A drone's elevon is split where the wing comes apart. This piece ends the outer length and must turn with the inner one once the wing is plugged in. If the two are out of line, the wing must not reach its latch.

Datum: the hinge axis, and the piece's inboard face. It is 16 wide along the hinge, with nose radius 8 and chord 95 behind the hinge, falling to 90 where the outer elevon is glued on. The inner elevon stops 0.8 short of the inboard face. It has a slotted hole, 3.3 across and 13 deep, 46 behind the hinge and 6° off the axis, parallel to the wing's sliding direction. It also has a pocket 24.5 x 6, 5 deep, from 3.5 ahead of the hinge to 21 behind.

A 3 mm steel pin, 24 long, joins them. A 1.5 hinge wire enters here; its 12 long bent leg must be held. The torque is 0.11 N m, at ±30°. 250 a year.

The pin does the driving: 0.11 N m at 46 mm is only 2.4 N. So the piece can be a hollow sintered PA12 rib with a 0.8 mm skin. It is closed by a 1 mm wall inboard and open outboard, where the powder leaves and the outer elevon is glued on.

The pin sits in a 3.3 mm seat inside a 7 mm boss, half in and half out. It follows the wing's sliding direction, not the hinge, or it would jam as the wing goes home.

A key, 22.5 x 5 mm, stands 5 mm proud. In line, it enters the pocket with 0.5 mm on each flat side. More than about 7° out of line, the pin passes beside the thin inner elevon; the key then meets that elevon's end and holds the wing about 4 mm short of its latch, so the fault shows. At smaller angles the pin finds its hole, or stops the wing about 12 mm short.

The key has a second use. A groove in its end takes the wire's leg, which turns with the elevon. The groove is open, so a dab of silicone holds the leg in; it can be picked out for repair.

The model, in CadQuery:

```python
"""Left elevon rib, in the drone's frame: z points to the nose, +x to the belly, +y along the left wing.
The hinge axis crosses the drone's centre line at z = 250 and sweeps aft by 6 degrees; the rib's inboard face is 256 along it.
In the HINGE frame x runs aft from the hinge, y toward the wing's upper side, z outward along the hinge."""

import math
import cadquery as cq

SKIN = 0.8
TRAILING = 1.2  # thickness of trailing edges
HINGE_Z, HINGE_SWEEP = 250, 6  # the elevon's axis on the centre line, and its sweep
NOSE_R = [(81, 10.2), (569, 3.9)]  # along the hinge: radius of the elevon's nose
ELEVON = [(64, 113), (256, 95), (272, 90), (398, 40), (575, 38)]  # along the hinge: chord behind it


def between(rows, at):
    """The row of a table at any place, in straight lines."""
    k = min(max(sum(r[0] <= at for r in rows) - 1, 0), len(rows) - 2)
    share = (at - rows[k][0]) / (rows[k + 1][0] - rows[k][0])
    return tuple(a + (b - a) * share for a, b in zip(rows[k], rows[k + 1]))


def taper(depth, angle):
    return abs(depth) * math.tan(math.radians(angle))


SWEEP = math.radians(HINGE_SWEEP)
HINGE = cq.Plane(
    origin=(0, 0, HINGE_Z),
    xDir=(0, -math.sin(SWEEP), -math.cos(SWEEP)),
    normal=(0, math.cos(SWEEP), -math.sin(SWEEP)),
)


def on_hinge(s):
    """A workplane across the hinge, at a place along it."""
    return cq.Workplane(HINGE).workplane(offset=s)


def elevon(start, end, inset=0):
    """The left elevon between two places along the hinge: a round nose and a wedge."""
    sections = []
    for s in (start, *(s for s, _ in ELEVON if start < s < end), end):
        r, chord = between(NOSE_R, s)[1], between(ELEVON, s)[1]
        tail = chord * (1 - (inset + 0.5 - TRAILING / 2) / (r - TRAILING / 2)) if inset else chord
        r, edge = r - inset, 0.5 if inset else TRAILING / 2
        sections.append(
            on_hinge(s)
            .moveTo(0, r)
            .lineTo(tail, edge)
            .lineTo(tail, -edge)
            .lineTo(0, -r)
            .threePointArc((-r, 0), (0, r))
            .close()
            .val()
        )
    return cq.Workplane(obj=cq.Solid.makeLoft(sections, True))


FUNNEL_ANGLE = 27
BOND = 0.3  # glue line of round seats, on the diameter
PLAY, SLACK = 0.3, 0.5  # where a sintered face slides on a true one, and on another that is sintered
RIB = 1.0
WIRE_BEND, WIRE_LEG = 3, 12  # a hinge wire is pulled by its leg
WIRE_D, WIRE_S = 1.5, 252  # the outer hinge's wire, and the place of its leg along the hinge
ELEVON_SPLIT, ELEVON_RIB = 256, 272  # the elevon's joint and the end of its black rib, along the hinge
DRIVE_PIN = cq.Plane(origin=(0, 249, 178), xDir=(0, 0, 1), normal=(0, -1, 0))
DRIVE_PIN_SIZE = (3, 24)  # half of it stands out
KEY_CHORD, KEY_HALF, KEY_PROUD = (-2.5, 20), 2.5, 5


def drive_peg(d, z0, z1):
    """A boss or a hole at the drive pin, from z0 to z1 along its axis."""
    return cq.Workplane(DRIVE_PIN).workplane(offset=z0).circle(d / 2).extrude(z1 - z0)


def key_section(inset=0):
    return (
        cq.Sketch()
        .rect(KEY_CHORD[1] - KEY_CHORD[0] - 2 * inset, 2 * (KEY_HALF - inset))
        .vertices()
        .fillet(1.5 - inset)
    )


def coupling_key():
    """The key on the elevon rib, with a tapered tip."""
    tip, middle = ELEVON_SPLIT - KEY_PROUD, sum(KEY_CHORD) / 2
    start = tip + 1
    key = (
        on_hinge(start)
        .center(middle, 0)
        .placeSketch(key_section())
        .extrude(ELEVON_SPLIT + RIB / 2 - start)
    )
    lead_in = (
        on_hinge(tip)
        .center(middle, 0)
        .placeSketch(
            key_section(taper(start - tip, FUNNEL_ANGLE)),
            key_section().moved(cq.Location(cq.Vector(0, 0, start - tip))),
        )
        .loft()
    )
    return key.union(lead_in)


def make_left_elevon_rib():
    # the hollow, less the boss of the drive pin
    room = elevon(ELEVON_SPLIT + RIB, ELEVON_RIB + 1, SKIN).cut(
        drive_peg(7, -DRIVE_PIN_SIZE[1] / 2 - 2, 0)
    )
    rib = elevon(ELEVON_SPLIT, ELEVON_RIB).cut(room).union(coupling_key())

    # the hole in which the rear half of the drive pin is glued
    rib = rib.cut(drive_peg(DRIVE_PIN_SIZE[0] + BOND, -DRIVE_PIN_SIZE[1] / 2, 2))

    # the hole for the hinge wire, and the groove for its leg
    rib = rib.cut(on_hinge(WIRE_S - 2).circle((WIRE_D + SLACK) / 2).extrude(12))
    half = (WIRE_D + PLAY) / 2
    for long, deep in ((WIRE_LEG + SLACK, half), (WIRE_BEND + 1, WIRE_BEND + half)):
        rib = rib.cut(
            on_hinge(WIRE_S - 2).center(long / 2, 0).rect(long, 2 * half).extrude(2 + deep)
        )
    return rib


result = make_left_elevon_rib()
```
